- Final gear of a combat robot's wheel drive, bolted to the wheel's hub and running in the open.
- It is driven by a spur pinion of 17 teeth, module 2, 20° pressure angle, with a 24 mm face from z = -2 to 22, at 85 mm between centres. The reduction must be 4:1.
- Datum: the inboard end of the hub's spigot, z outboard. The spigot is 61.96 mm across and 20 mm long, and ends at a flange of 96 mm. The flange has six M6 threads on an 80 mm circle.
- The fixed gearbox nose lies 3 mm inboard of z = 0 and crosses the screw circle. Behind the axle the tail wall, fixed too, comes within 2.2 mm of z = 0, where teeth and screws sweep past.
- Wheel torque: 28 N m rated, 88 N m peak, both ways, at up to 240 rpm.
- Grit and sparks; hardly any lubrication.
- Low weight is wanted. Two a year.

Four to one from 17 teeth means 68, with a 136 mm pitch circle, which gives the 85 mm between centres.

At 88 N m the teeth carry 88/0.068 = 1.3 kN. On a 20 mm face, with a form factor of 0.43, the tooth root sees about 75 MPa. Strength is plentiful; wear in grit is the worry, so the gear is 42CrMo4 hardened to 45 HRC. The pinion's wider face covers it with 2 mm to spare on each side.

The blank is turned and drilled, the teeth hobbed, and after hardening the 62 mm bore is ground, so that the gear runs true on the spigot.

Six M6 screws clamp it to the flange. Their heads are countersunk, because only 3 mm separate gear and nose, and 2.2 mm gear and tail wall, and a cap head would strike both every turn.

Six 16 mm holes between the screws take out 0.19 kg. They leave 6.5 mm of rim under the teeth, more than a tooth's height. The finish is black oxide.

The model, in FreeCAD:

```python
"""Wheel gear."""

import math
import FreeCAD as App
import Part
from FreeCAD import Vector

GEAR_SPIGOT = 62
GEAR_PCD = 80
SLOW_MODULE = 2
WHEEL_TEETH = 68
BACKLASH = 0.15
GEAR_W = 20
GEAR_HOLES = (16, 102)  # diameter and circle
CLEAR = {4: 4.5, 5: 5.5, 6: 6.6, 8: 9}  # clearance holes, ISO 273
SUNK_HEAD = 2.24  # ISO 10642
LEAD_IN = 0.5


def polar(r, angle):
    return Vector(r * math.cos(math.radians(angle)), r * math.sin(math.radians(angle)), 0)


def ring_of(pcd, count, start=0):
    return [polar(pcd / 2, start + k * 360 / count) for k in range(count)]


def spline(points):
    curve = Part.BSplineCurve()
    curve.interpolate(points)
    return curve.toShape()


def gear_face(module, teeth, backlash=BACKLASH):
    """Involute teeth of 20 degrees, the first on +x."""
    pitch = module * teeth / 2
    base, tip, root = pitch * math.cos(math.radians(20)), pitch + module, pitch - 1.25 * module

    def half_tooth(r):
        involute = [math.tan(a) - a for a in (math.radians(20), math.acos(min(base / r, 1)))]
        return math.degrees((math.pi * module - backlash) / (4 * pitch) + involute[0] - involute[1])

    foot = max(base, root)
    flank = [foot + (tip - foot) * f for f in (0, 0.1, 0.3, 0.6, 1)]
    step, edges = 360 / teeth, []
    for k in range(teeth):
        middle = k * step
        if foot > root:
            edges.append(Part.LineSegment(*(polar(r, middle - half_tooth(foot)) for r in (root, foot))).toShape())
        edges.append(spline([polar(r, middle - half_tooth(r)) for r in flank]))
        edges.append(Part.Arc(*(polar(tip, middle + f * half_tooth(tip)) for f in (-1, 0, 1))).toShape())
        edges.append(spline([polar(r, middle + half_tooth(r)) for r in flank]))
        if foot > root:
            edges.append(Part.LineSegment(*(polar(r, middle + half_tooth(foot)) for r in (foot, root))).toShape())
        edges.append(Part.Arc(*(polar(root, middle + a) for a in (half_tooth(foot), step / 2, step - half_tooth(foot)))).toShape())
    return Part.Face(Part.Wire(edges))


def sunk_hole(size, depth):
    """Countersunk hole for an ISO 10642 screw, with its head at z = 0 and the hole going up."""
    head = SUNK_HEAD * size / 2
    return Part.makeCylinder(CLEAR[size] / 2, depth).fuse(Part.makeCone(head, 0, head))


GEAR_SCREWS = ring_of(GEAR_PCD, 6, 30)

gear = gear_face(SLOW_MODULE, WHEEL_TEETH).extrude(Vector(0, 0, GEAR_W))
gear = gear.cut(Part.makeCylinder(GEAR_SPIGOT / 2, GEAR_W))
rims = [e for e in gear.Edges if isinstance(e.Curve, Part.Circle) and abs(2 * e.Curve.Radius - GEAR_SPIGOT) < 0.001]
gear = gear.makeChamfer(LEAD_IN, rims)

for p in ring_of(GEAR_HOLES[1], 6):
    gear = gear.cut(Part.makeCylinder(GEAR_HOLES[0] / 2, GEAR_W, p))

screw_hole = sunk_hole(6, GEAR_W)
for p in GEAR_SCREWS:
    gear = gear.cut(screw_hole.translated(p))

result = gear
Part.show(result)
```
